A jumping robot pushes off with a flexible wall that closes its domed chamber from below. When gas burns above it, the wall turns inside out against the floor; once vented, it must return by itself.

- Datum: chamber axis at the rim plane, which stands on the floor; z up.
- The chamber's roof is at z 45 or higher out to radius 48, then rounded at 45 mm radius. The mouth flares at 19 degrees, from radius 90.4 at z 15 to 95.6 at z 0. The wall is bonded there.
- Two spark electrodes hang to z 36.3, within 14 mm of the axis.
- The wall must push on the floor over at least 55 mm.
- It carries a ring tread, 30 mm outside and 2 thick, and on the axis a 12 mm plug with a flange on the gas side, 20 mm across and 1.5 thick.
- Ignition gives 1 bar. The fresh charge is 58 ml.
- Five a year.

The wall must roll through itself and come back, so it is one piece of polyurethane rubber, 80 Shore A, cast hot in a printed two-part mould.

It stands 44 mm high, 1 mm under the roof, and turns out by about 88 mm. The tread starts 24.9 mm above the floor, which leaves 63 mm of push. A hollow 14 mm deep in the crown holds part of the charge and gives the electrodes 6 mm of room, and 4.8 mm over the plug's flange; a flat crown would hit them.

The wall is 3 mm. Turned out at 1 bar it bears 0.1 x 90 / (2 x 3) = 1.5 MPa as a hemisphere, before it stretches, against a strength of about 20.

At the rim a round-bottomed trough over a solid 6 mm floor separates the wall from a lip 15 mm high. The lip tapers to 0.5 mm along the flare. Pressure presses it on its bond, and the wall pulls the bond in shear: 2,500 N on 93 cm2 is 0.27 MPa.

The part in build123d (millimetres):

```python
"""Lower shell. The wall of the main actuator, which rolls through itself when the charge fires; the hollow in its crown takes the charge."""

from math import cos, radians, sin, tan
from build123d import *

GLUE = 0.1  # bond line
PLAY = 0.3  # the rim is drawn so far into the wall, so that the two join
DOME_R, DOME_H = 97, 51
SEAT_R = DOME_R - DOME_H
DOME_WALL = 4
ROOF_EXTRA = 2
SCARF_ANGLE = 19  # the chamber flares along a tangent to take the lower shell's lip, so that the wall has no step
ROOF_Z, ROOF_R = DOME_H - DOME_WALL - ROOF_EXTRA, SEAT_R + ROOF_EXTRA
NEST_GAP, SHELL_WALL, SHELL_FLAT, SHELL_R = 1, 3, 49, 40.5
HOLLOW, HOLLOW_FLAT, HOLLOW_SLOPE = 14, 15, 60
CAP_D = 12
LIP_BORE, LIP_H, LIP_TIP, LIP_FLOOR = 91.5, 15, 0.5, 6  # the lip tapers against the chamber's flare: a scarf joint, in which lip and dome together are nowhere thinner than the dome's wall
SHELL_H = ROOF_Z - NEST_GAP
HOLLOW_Z = SHELL_H - HOLLOW
UP = (Align.CENTER, Align.CENTER, Align.MIN)


def flare(z):
    """Radius of the chamber's flared mouth at that height."""
    return ROOF_R + ROOF_Z / cos(radians(SCARF_ANGLE)) - z * tan(radians(SCARF_ANGLE))


def shell_section(inset):
    """Half section of what lies so far under the main lower shell's pressure face: hollow, crest and shoulder."""
    slope, rise = radians(HOLLOW_SLOPE), SHELL_H - SHELL_R
    dip = Vector(HOLLOW_FLAT, SHELL_H)
    crest = dip + Vector(sin(slope), -cos(slope)) * 2 * HOLLOW
    side = SHELL_FLAT + SHELL_R - inset
    with BuildSketch(Plane.XZ) as section:
        with BuildLine():
            Polyline((side, rise), (side, 0), (0, 0), (0, HOLLOW_Z - inset), (HOLLOW_FLAT, HOLLOW_Z - inset))
            CenterArc(dip, HOLLOW + inset, -90, HOLLOW_SLOPE)
            CenterArc(crest, HOLLOW - inset, 90, HOLLOW_SLOPE)
            Line((crest.X, SHELL_H - inset), (SHELL_FLAT, SHELL_H - inset))
            CenterArc((SHELL_FLAT, rise), SHELL_R - inset, 0, 90)
        make_face()
    return section.sketch


def turned_lip(near, bore, floor, outline):
    """A shell's rim: a round-bottomed trough between two radii, over a floor, and outside it the lip, from its tip to its root."""
    bend = (bore - near) / 2
    with BuildSketch(Plane.XZ) as section:
        with BuildLine():
            Polyline((bore, floor + bend), *outline, (0, 0), (0, floor + bend), (near, floor + bend))
            CenterArc((near + bend, floor + bend), bend, 180, 180)
        make_face()
    revolve(section.sketch, Axis.Z)


with BuildPart() as shell:
    revolve(shell_section(0), Axis.Z)
    tip = flare(LIP_H) - GLUE
    turned_lip(SHELL_FLAT + SHELL_R - PLAY, LIP_BORE, LIP_FLOOR, [(tip - LIP_TIP, LIP_H), (tip, LIP_H), (flare(0) - GLUE, 0)])
    revolve(shell_section(SHELL_WALL), Axis.Z, mode=Mode.SUBTRACT)
    Cylinder(CAP_D / 2 + GLUE, SHELL_H, align=UP, mode=Mode.SUBTRACT)

result = shell.part
```
